Each idler wheel of a tracked robot has a 19 mm core on which the belt runs, and one of these discs on either side of it, to catch the belt's lugs if the belt drifts. Measured from the core's face and the wheel's axis, the lugs' inner ends slope from 2.5 mm out at radius 87 to 13.5 mm out at radius 68. They hang from a 2 mm web under the belt, whose inner edge runs 1 mm out, beside the rim of the core, which has a radius of 88 mm. A hub end 22.95 mm in diameter stands 4 mm into the disc, and a 28 x 8 mm bearing sits with its inner face at 4.7 mm; a ring must bear on it from outside. Six M4 screws at radius 57 clamp the stack, with heads on one side and 7 mm nuts on the other. Belt pull, weight and a skidding turn load a bearing with up to 790 N across the axis. Wet grit; 240 a year.

Lugs may rub here, so the disc is UHMW polyethylene, routed from 12.7 mm plate. That thickness is just the bearing's 4.7 mm plus its 8 mm width, so the bearing ends flush and the outside ring can reach it.

The flank falls at 45 degrees from radius 76.2 to 65, after a 1.5 mm land at the core, and a 90 degree cutter makes it. At the lugs' tips it leaves about 4 mm sideways. A centred belt doesn't rub. One that drifts meets the core's rim first, with the web's edge after 1 mm and with the lugs' roots after 2.5 mm. The slope only catches lugs that lean in further at their tips, and pushes those back.

The bearing is pressed into a 27.8 mm seat, 0.2 mm under its size. The load is 790 N on 28 x 8 mm, about 3.5 MPa, which the plastic bears for the moments of a skid.

The counterbores are 11 mm wide, so a socket spanner fits round the nut and the same disc serves both sides. They leave 2.5 mm to the outer edge. Three windows between 20 mm spokes take out weight.

The model, in FreeCAD:

```python
"""Idler cone."""

from math import cos, radians, sin
import FreeCAD as App
import Part
from FreeCAD import Vector

DISC_T, CONE_T = 19, 12.7
CONE_R, CONE_LAND = 65, 1.5  # at the outer face; the flank falls at 45 degrees
IDLER_WINDOWS = dict(count=3, spoke=20, inner=21, outer=49, corner=7)
RIM_SCREWS = 6
RIM_SCREW_R = 57
NUT_CBORE_D = 11
CBORE_DEPTH = 5.5
DISC_BORE = 23
BEARING_W = 8
SEAT_D = 27.8  # press fit in UHMW, 0.7% of strain; the ring outside keeps the bearing in
LEAD_IN = 0.5
CLEAR = {3: 3.4, 4: 4.5, 5: 5.5}
CONE_FACE = DISC_T / 2 + CONE_T
BEARING_Z = CONE_FACE - BEARING_W  # a bearing's inner face, from the middle of the wheel
SEAT_FLOOR = BEARING_Z - DISC_T / 2


def polar(r, angle):
    return r * cos(radians(angle)), r * sin(radians(angle))


def ring(r, count, start=0):
    return [polar(r, start + 360 * k / count) for k in range(count)]


def windows(thickness, count, spoke, inner, outer, corner):
    """The openings between the spokes; one spoke lies along +x."""
    openings = Part.makeCylinder(outer, thickness).cut(Part.makeCylinder(inner, thickness))
    bar = Part.makeBox(outer + 1, spoke, thickness, Vector(0, -spoke / 2, 0))
    for k in range(count):
        openings = openings.cut(bar.rotated(Vector(0, 0, 0), Vector(0, 0, 1), 360 * k / count))
    return [
        s.makeFillet(corner, [e for e in s.Edges if e.BoundBox.ZLength > thickness / 2])
        for s in openings.Solids
    ]


RIM_HOLES = ring(RIM_SCREW_R, RIM_SCREWS)


def outer_disc(blank, thickness, pattern, holes, counterbore):
    """Windows, bearing seat and counterbores in a disc that lies on the core at z = 0."""
    disc = blank.cut(Part.makeCylinder(DISC_BORE / 2, thickness))
    disc = disc.cut(Part.makeCylinder(SEAT_D / 2, thickness - SEAT_FLOOR, Vector(0, 0, SEAT_FLOOR)))
    sink_r = SEAT_D / 2 + LEAD_IN
    sink_h = sink_r - DISC_BORE / 2  # 45 degree flank
    disc = disc.cut(Part.makeCone(DISC_BORE / 2, sink_r, sink_h, Vector(0, 0, thickness - sink_h)))
    for x, y in holes:
        disc = disc.cut(Part.makeCylinder(CLEAR[4] / 2, thickness, Vector(x, y, 0)))
        disc = disc.cut(
            Part.makeCylinder(counterbore / 2, CBORE_DEPTH, Vector(x, y, thickness - CBORE_DEPTH))
        )
    for opening in windows(thickness, **pattern):
        disc = disc.cut(opening)
    return disc


blank_r = CONE_R + CONE_T - CONE_LAND
blank = Part.makeCylinder(blank_r, CONE_LAND).fuse(
    Part.makeCone(blank_r, CONE_R, CONE_T - CONE_LAND, Vector(0, 0, CONE_LAND))
).removeSplitter()

result = outer_disc(blank, CONE_T, IDLER_WINDOWS, RIM_HOLES, NUT_CBORE_D)
Part.show(result)
```
